A flying toy is pinched between two finger pads on a common steel spindle, while its body spins between them. This part is the lower pad. Heights are from its outer face.

- Holds the spindle's end: head 3.8 mm across and 0.7 mm thick from z 1.5, shank 2.2 mm up to z 4.5, then 2 mm
- Carries a thrust washer, 4 mm outside and 2.1 mm bore, at z 5.7
- The spinning body's floor lies at z 3.9 from radius 2.4 to 14.7 mm, and its wall ends at z 5.4 between radii 15.1 and 16 mm; touch neither
- Finger area at least 30 mm across, easy to centre by feel
- 50 N pinch on the axis; 30 N pressed 8 mm off it without touching the body; 90 N pull along the spindle
- Indoor use, dropped often
- 200,000 a year

The off-centre push decides the shape: 30 N x 8 mm = 240 N mm tries to tip the pad into the spinning body. A cone round the hub and eight ribs, 0.8 mm thick at the foot, carry that moment from a floor about 1 mm thick. The rim is 33 mm across and stops at z 4, which leaves 1.4 mm below the body's wall.

PP survives drops and is injection moulded directly round the spindle, so the head is locked in without a further joint. Under the 90 N pull the plastic behind the head sees 90 / 7.5 mm² = 12 MPa.

The hub narrows to about 4 mm to pass through the floor's opening and ends at z 5.7 under the washer. Outside, a 0.3 mm dish and a small dimple guide the finger to the middle. Eight recesses, 1.1 mm deep, are followed by a step inside, which keeps the wall even. Straight flanks on the ribs, up to 2 mm high, and straight sides in the recesses would drag in the mould, which needs about 0.5° a side. Both have 0.6°, and the ribs thin to 0.76 mm at the top.

The part in build123d (millimetres):

```python
"""Closed cap."""

from functools import cache
from build123d import *

RIB_DRAFT = 0.6  # degrees a side
LEAD_IN = 0.3
DIMPLE_D, DIMPLE_DEPTH = 2.2, 0.3  # in the middle of each cap
FOOT_R, FOOT_H, FOOT_T = 16.5, 4, 1
RECESSES, RECESS_R, RECESS_DEPTH = 8, (11.4, 14.6), 1.1
RECESS_LEAN = 0.012  # how far each side leans in over the depth, for 0.6 degrees of draft
DISH_R, DISH_DEPTH = 10, 0.3  # a hollow that centres the finger
STEM_D, FOOT_CONE_R, FOOT_CONE_TOP, FOOT_RIB_W = 4, 8, 3.3, 0.8
SPINDLE_D, SPINDLE_L, SPINDLE_Z = 2, 42, 1.5
SPINDLE_HEAD_D, SPINDLE_HEAD_H, SHANK_D, SHANK_L = 3.8, 0.7, 2.2, 3  # the end that is moulded into the closed cap
KNURL_D = 1.8  # before knurling; the crests rise to 1.95 and pass the washer
FLANGE_T = 0.4
SHIM_T = 0.2
END_FLOAT = 0.5
FOOT_HUB_TOP = 5.7
HUB_TOP = 36
STEM_Z = HUB_TOP + FLANGE_T + SHIM_T + END_FLOAT
KNURL_L = SPINDLE_Z + SPINDLE_L - STEM_Z - LEAD_IN


def profile(*points):
    """A closed outline of (r, z) corners, to be revolved about z."""
    return Face(Wire.make_polygon([(r, 0, z) for r, z in points]))


def recess_outline(less=0):
    """The outline of the first recess from +x, drawn in by less on every side."""
    with BuildSketch() as recesses:
        Circle(RECESS_R[1] - less)
        Circle(RECESS_R[0] + less, mode=Mode.SUBTRACT)
        with PolarLocations(sum(RECESS_R) / 2, RECESSES):
            Rectangle(5, 1.2 + 2 * less, mode=Mode.SUBTRACT)
        fillet(recesses.vertices(), 0.6)
    return recesses.sketch.faces().filter_by(lambda f: f.center().X > f.center().Y > 0)[0].outer_wire()


@cache
def make_closed_cap():
    """Moulded round the spindle's head. A cone and ribs carry a pinch that is off centre, and the rim stands 1.4 below the spinning body's wall."""
    step, ring = FOOT_T + RECESS_DEPTH, RECESS_R[0] - 0.6
    recess = Solid.make_loft([recess_outline(), Pos(0, 0, RECESS_DEPTH) * recess_outline(RECESS_LEAN)])
    with BuildPart() as rib:
        with BuildSketch(Plane.XZ):
            Polygon((STEM_D / 2, FOOT_T), (FOOT_R - 0.8, FOOT_T), (FOOT_R - 0.8, step + 0.2), (FOOT_CONE_R, FOOT_CONE_TOP - 0.2), (STEM_D / 2, FOOT_CONE_TOP), align=None)
        extrude(amount=FOOT_RIB_W, both=True)
        with BuildSketch(Plane.YZ):
            with Locations((0, FOOT_T)):
                Trapezoid(FOOT_RIB_W, FOOT_CONE_TOP, 90 - RIB_DRAFT, align=(Align.CENTER, Align.MIN))
        extrude(amount=FOOT_R, mode=Mode.INTERSECT)
    with BuildPart() as cap:
        with BuildSketch(Plane.XZ) as section:
            Polygon((0, DISH_DEPTH + DIMPLE_DEPTH), (DIMPLE_D / 2 - DIMPLE_DEPTH, DISH_DEPTH + DIMPLE_DEPTH), (DIMPLE_D / 2, DISH_DEPTH), (DISH_R, 0), (FOOT_R - 0.1, 0),
                    (FOOT_R, FOOT_H), (FOOT_R - FOOT_T + 0.1, FOOT_H), (FOOT_R - FOOT_T - 0.1, step), (ring, step), (ring - 0.9, FOOT_T), (FOOT_CONE_R, FOOT_T + 0.1),
                    (SPINDLE_HEAD_D / 2 + FOOT_T, FOOT_CONE_TOP - 0.1), (STEM_D / 2 + 0.05, FOOT_CONE_TOP + 0.1), (STEM_D / 2 - 0.1, FOOT_HUB_TOP), (0, FOOT_HUB_TOP), align=None)
            fillet(section.vertices().group_by(Axis.Y)[0].sort_by(Axis.X)[-1], 0.8)
        revolve(axis=Axis.Z)
        # Ribs from the hub
        with PolarLocations(0, RECESSES):
            add(rib.part)
        with PolarLocations(0, RECESSES):
            add(recess, mode=Mode.SUBTRACT)
        add(Pos(0, 0, SPINDLE_Z) * make_spindle(), mode=Mode.SUBTRACT)
    return cap.part


def spindle_outline(stock=0):
    """Head, shank, journal and knurled end as (r, z), with stock on the journal."""
    head, shank, journal, end, step = SPINDLE_HEAD_D / 2, SHANK_D / 2, SPINDLE_D / 2 + stock, KNURL_D / 2, SPINDLE_L - KNURL_L
    return [(0, 0), (head - 0.2, 0), (head, 0.2), (head, SPINDLE_HEAD_H), (shank + 0.2, SPINDLE_HEAD_H), (shank, SPINDLE_HEAD_H + 0.2), (shank, SHANK_L), (journal, SHANK_L + 0.2),
            (journal, step - LEAD_IN), (end, step), (end, SPINDLE_L - LEAD_IN), (end - 0.2, SPINDLE_L), (0, SPINDLE_L)]


@cache
def make_spindle():
    """Carries both caps, so that the fingers' pinch passes by the spinning body. Its head holds the closed cap, and a diamond knurl the upper one."""
    with BuildPart() as spindle:
        revolve(profile(*spindle_outline()), Axis.Z)
    return spindle.part


result = make_closed_cap()
```
